Two circuit boards stand on the metal deck of an indoor robot, and this tray holds them; x and y run from the centre of the robot's frame, which lies 30 mm behind the deck's own centre, y to the rear. The computer, 100 × 80 mm, is centred at (0, −4) with its underside 24 mm above the deck and holes 45.5 and 35.5 mm from its middle; the controller, 184 × 72 mm, is centred at (−36, −84), 14 mm up, with six holes at 0 and ±87.5 mm along and ±31.5 mm across, and both take ST2.9 tapping screws 9.5 mm long through 1.6 mm boards. Deck threads for M4 lie at (±51, 82) and (0, −84), a mast already stands at (0, 82) with a foot reaching 43 mm each way, and ten trays are needed a year.

The boards are light, so the tray mainly has to put ten bosses in the right places. A PETG print does that in one piece without a mould. It prints flat with the bosses up and needs no support.

The plate is 4 mm thick. It is 116 mm wide under the computer and widens to 188 mm under the controller, which leaves a 2 mm margin round that board. At the rear it is notched 89 mm wide from y = 38. This clears the mast's foot by 1.5 mm a side, and as the notch is open behind, the tray slides in from the front with the mast standing.

Bosses are 8 mm across, with 2.3 mm holes 10 mm deep. The screws enter 7.9 mm and don't bottom. The M4 head under the controller rises to 8 mm above the deck, so 6 mm of air remain below the board.

The part in FreeCAD (millimetres):

```python
"""Board tray."""

import FreeCAD as App
import Part
from FreeCAD import Vector

CLEAR = {3: 3.4, 4: 4.5, 5: 5.5}  # clearance holes
PILOT, PILOT_L = 2.3, 10  # for ST2.9 tapping screws
MAST_Y = 82
TAB_T = 4
BOARD_TRAY_W, BOARD_TRAY_Y, BOARD_TRAY_NOTCH = 116, (-122, 94), (44.5, 38)
BOARD_TRAY_SCREWS = [(-51, MAST_Y), (51, MAST_Y), (0, -84)]
BOSS_D = 8
BOARD_INSET = 4.5
COMPUTER_W, COMPUTER_L, COMPUTER_AT, COMPUTER_Z = 100, 80, (0, -4), 24
CONTROLLER_W, CONTROLLER_L, CONTROLLER_AT, CONTROLLER_Z = 184, 72, (-36, -84), 14


def board_holes(width, length, columns=(-1, 1)):
    return [(i * (width / 2 - BOARD_INSET), j * (length / 2 - BOARD_INSET)) for i in columns for j in (-1, 1)]


def upright_edges(shape, points):
    """The plate's upright edges at the given corners."""
    centres = [Vector(x, y, TAB_T / 2) for x, y in points]
    return [e for e in shape.Edges if any(e.CenterOfMass.distanceToPoint(c) < 0.001 for c in centres)]


COMPUTER_HOLES, CONTROLLER_HOLES = board_holes(COMPUTER_W, COMPUTER_L), board_holes(CONTROLLER_W, CONTROLLER_L, (-1, 0, 1))
BOARDS = [(COMPUTER_AT, COMPUTER_Z, COMPUTER_HOLES), (CONTROLLER_AT, CONTROLLER_Z, CONTROLLER_HOLES)]

front, back = BOARD_TRAY_Y
side = BOARD_TRAY_W / 2
wing_x = CONTROLLER_AT[0] - (CONTROLLER_W + 4) / 2
wing_y = CONTROLLER_AT[1] + (CONTROLLER_L + 4) / 2
notch_x, notch_y = BOARD_TRAY_NOTCH  # room for the mast's foot

outline = [
    (wing_x, front),
    (side, front),
    (side, back),
    (notch_x, back),
    (notch_x, notch_y),
    (-notch_x, notch_y),
    (-notch_x, back),
    (-side, back),
    (-side, wing_y),
    (wing_x, wing_y),
]
wire = Part.makePolygon([Vector(x, y, 0) for x, y in outline + outline[:1]])
tray = Part.Face(wire).extrude(Vector(0, 0, TAB_T))

outer = [(wing_x, front), (side, front), (side, back), (-side, back), (wing_x, wing_y)]
tray = tray.makeFillet(4, upright_edges(tray, outer))
tray = tray.makeFillet(3, upright_edges(tray, [(notch_x, notch_y), (-notch_x, notch_y)]))

screws = [Part.makeCylinder(CLEAR[4] / 2, TAB_T + 2, Vector(x, y, -1)) for x, y in BOARD_TRAY_SCREWS]
tray = tray.cut(screws)

bosses, pilots = [], []
for at, high, holes in BOARDS:
    for x, y in holes:
        foot = Vector(at[0] + x, at[1] + y, 0)
        bosses.append(Part.makeCylinder(BOSS_D / 2, high, foot))
        pilots.append(Part.makeCylinder(PILOT / 2, PILOT_L, foot + Vector(0, 0, high - PILOT_L)))

tray = tray.multiFuse(bosses).removeSplitter()
tray = tray.cut(pilots)

result = tray
Part.show(result)
```
